Current for a vacuum heater, up to 400 A, has to cross from a copper conductor to a molybdenum electrode. Design the joint.

Both are round rods 12.7 across on one vertical axis. The conductor comes up from below and its tip is 29 above the chamber floor. The electrode's lower end is 2 above that tip, and its plain shank is 19 long. About 300 W of heat flows down through the joint into the water-cooled conductor.

The electrode must come out without disturbing the conductor. Tools reach the joint only from the side. The floor is earthed, and so is the nearest wall, a cylinder of 283 radius whose centre is 257 from the rods' axis.

The space holds hydrogen with traces of ammonia, and is pumped to vacuum. 240 a year.

Heat and current both have to cross, so the block is copper. It is sawn from bar, bored and milled, then nickel plated to keep the contact faces from tarnishing.

It is 40 high, which takes 19 of each rod and the 2 between them. Each rod then has (π × 12.7 − 1.5) × 19 = 730 mm² of contact, or about 0.5 A/mm² at 400 A. The block's underside stays 10 above the earthed floor.

One bore of 12.7 runs right through, and a slit of 1.5 opens it along one side. Two M6 screws cross the slit, 10 and 30 up, each near the middle of one rod's grip. Slackening the upper one frees the electrode while the lower one still holds the conductor. Were each jaw one piece over the full 40, the lower screw would keep its upper half closed on the electrode too. So a saw cut 1.5 wide, level and centred 20 up, between the rods' ends, runs 29 deep from the slit end to just past the bore. The 6 × 25 = 150 mm² of copper left behind the bore then carries 400 A at 2.7 A/mm², and the 300 W drops about 8 K across the cut. The screws pass clear through one half and thread into the other, so there is no nut to hold.

The block is 25 wide. Its slit end reaches 22.5 from the axis, and is set along the wall rather than towards it.

The part in OpenSCAD (millimetres):

```openscad
// Electrode clamp. z = 0 is its underside, 10 above the chamber floor;
// the rods' axis is x = y = 0, and the slit opens towards +x.

$fn = 96;

clamp_w = 25;
clamp_nose = 22.5;
clamp_h = 40;
clamp_slit = 1.5;
clamp_cut = 29;  // depth of the level cut between the grips, as wide as the slit
clamp_screw = 6;
clamp_hole = 6.6;
clamp_screws_at = [[14, 10], [14, 30]];  // [x, z]
conductor_d = 12.7;

eps = 0.01;

// Clearance hole up to the slit, screw hole beyond it
module screw_hole() {
    rotate([-90, 0, 0]) {
        translate([0, 0, -clamp_w / 2 - eps])
            cylinder(d = clamp_hole, h = clamp_w / 2 + eps);
        translate([0, 0, -eps])
            cylinder(d = clamp_screw, h = clamp_w / 2 + 2 * eps);
    }
}

module clamp() {
    difference() {
        translate([-clamp_w / 2, -clamp_w / 2, 0])
            cube([clamp_w / 2 + clamp_nose, clamp_w, clamp_h]);

        translate([0, 0, -eps])
            cylinder(d = conductor_d, h = clamp_h + 2 * eps);

        translate([0, -clamp_slit / 2, -eps])
            cube([clamp_nose + eps, clamp_slit, clamp_h + 2 * eps]);

        // Parts the jaws, so that each screw closes on its own rod
        translate([clamp_nose - clamp_cut, -clamp_w / 2 - eps, (clamp_h - clamp_slit) / 2])
            cube([clamp_cut + eps, clamp_w + 2 * eps, clamp_slit]);

        for (p = clamp_screws_at)
            translate([p[0], 0, p[1]])
                screw_hole();
    }
}

clamp();
```
